A palletizing robot's welded base needs a front cross member; 300 are made a year. Take its centre as datum, x along it, y to the rear, z up. A deck 740 mm wide and 120 mm deep is welded to its rear face, flush on top, and a levelling foot stands under each end at x = ±470, in a 30 mm thick pad, 80 mm along x and 40 mm along y, welded to the middle of the underside. Two pallet guides, 120 x 80 mm tubes each 500 mm long, slide in from the ends, in line with each other, and pull out 300 mm. Each is clamped to the floor of its space by three M6 screws at (±458, 27), (±514, 27) and (±458, −30), driven from above. Floor brackets bolt to the front face with M12 at x = ±235 and ±289, z = −26, into nut strips welded inside. In the worst case one foot carries the whole loaded station, 4.1 kN. It stands indoors and is powder coated with the base.

The guides must slide inside and the deck is 120 mm deep, so a hollow section does both jobs: 160 x 120 x 6 mm, S235, sawn to 1,070 mm. That leaves 148 x 108 mm inside, and room for both 500 mm guides end to end.

The foot lies 100 mm outside the deck's edge. 4.1 kN x 100 mm over a section modulus of 125,000 mm³ gives 3 MPa. The floor above the foot's pad is bent far more: it spans 54 mm from the pad to each side wall, and each side takes 2,050 N. A strip as long as the pad, held at both edges, sees 2,050 N x 27 mm over 480 mm³, or 115 MPa, against a yield strength of 235 MPa. Even a 5 mm wall would see only about 170 MPa, so strength doesn't set the wall. The threads do: 6 mm gives the M6 guide screws one diameter of thread without welded nuts.

Above each thread is a 20 mm hole, which passes the screw and its key. The front face has 13.5 mm holes for the M12 bolts, and between each pair a 12 mm hole through which the nut strip is plug welded from outside. Two 8 mm vents go through the top. All holes are drilled in one jig.

CAD program (OpenSCAD, mm):

```openscad
// Beam.

$fn = 96;

deck_z = 190;

beam_length = 1070;
beam_w = 160;
beam_h = 120;
beam_wall = 6;
beam_corner = 9;
beam_holes = [[458, 27], [514, 27], [458, -30]];
beam_hole = 20;
beam_screw = 6;
beam_vent = 8;
beam_vent_at = [280, -30];
beam_plug_weld = 12;

bracket_x = 262;
bracket_bolts = 27;
bracket_bolt_z = 104;
bolt_clearance = 13.5;  // M12

beam_axis_z = deck_z - beam_h / 2;
bolt_z = bracket_bolt_z - beam_axis_z;
eps = 0.5;

module rectangle_rounded(w, d, corner) {
    offset(r = corner)
        square([w - 2 * corner, d - 2 * corner], center = true);
}

// A tube along x, centred on the origin.
module box_tube(w, h, wall, corner, length) {
    rotate([90, 0, 90])
        linear_extrude(height = length, center = true)
            difference() {
                rectangle_rounded(w, h, corner);
                rectangle_rounded(w - 2 * wall, h - 2 * wall, corner - wall);
            }
}

// A drilled hole down the z of its place.
module hole(d, depth) {
    translate([0, 0, -depth])
        cylinder(d = d, h = depth + eps);
}

// Holes in the top of the beam, on both sides of the middle.
module top_holes(spots, d) {
    for (side = [1, -1], p = spots)
        translate([side * p[0], p[1], beam_h / 2])
            hole(d, beam_wall + 1);
}

// Holes in the underside of the beam, on both sides of the middle.
module bottom_holes(spots, d) {
    for (side = [1, -1], p = spots)
        translate([side * p[0], p[1], -beam_h / 2])
            rotate([180, 0, 0])
                hole(d, beam_wall + 1);
}

// Holes in the -y face of the beam, at the height of the bracket bolts.
module front_holes(xs, d) {
    for (side = [1, -1], x = xs)
        translate([side * x, -beam_w / 2, bolt_z])
            rotate([90, 0, 0])
                hole(d, beam_wall + 1);
}

difference() {
    box_tube(beam_w, beam_h, beam_wall, beam_corner, beam_length);
    top_holes(beam_holes, beam_hole);
    bottom_holes(beam_holes, beam_screw);
    front_holes([bracket_x - bracket_bolts, bracket_x + bracket_bolts], bolt_clearance);
    front_holes([bracket_x], beam_plug_weld);  // for the nut strips
    top_holes([beam_vent_at], beam_vent);
}
```
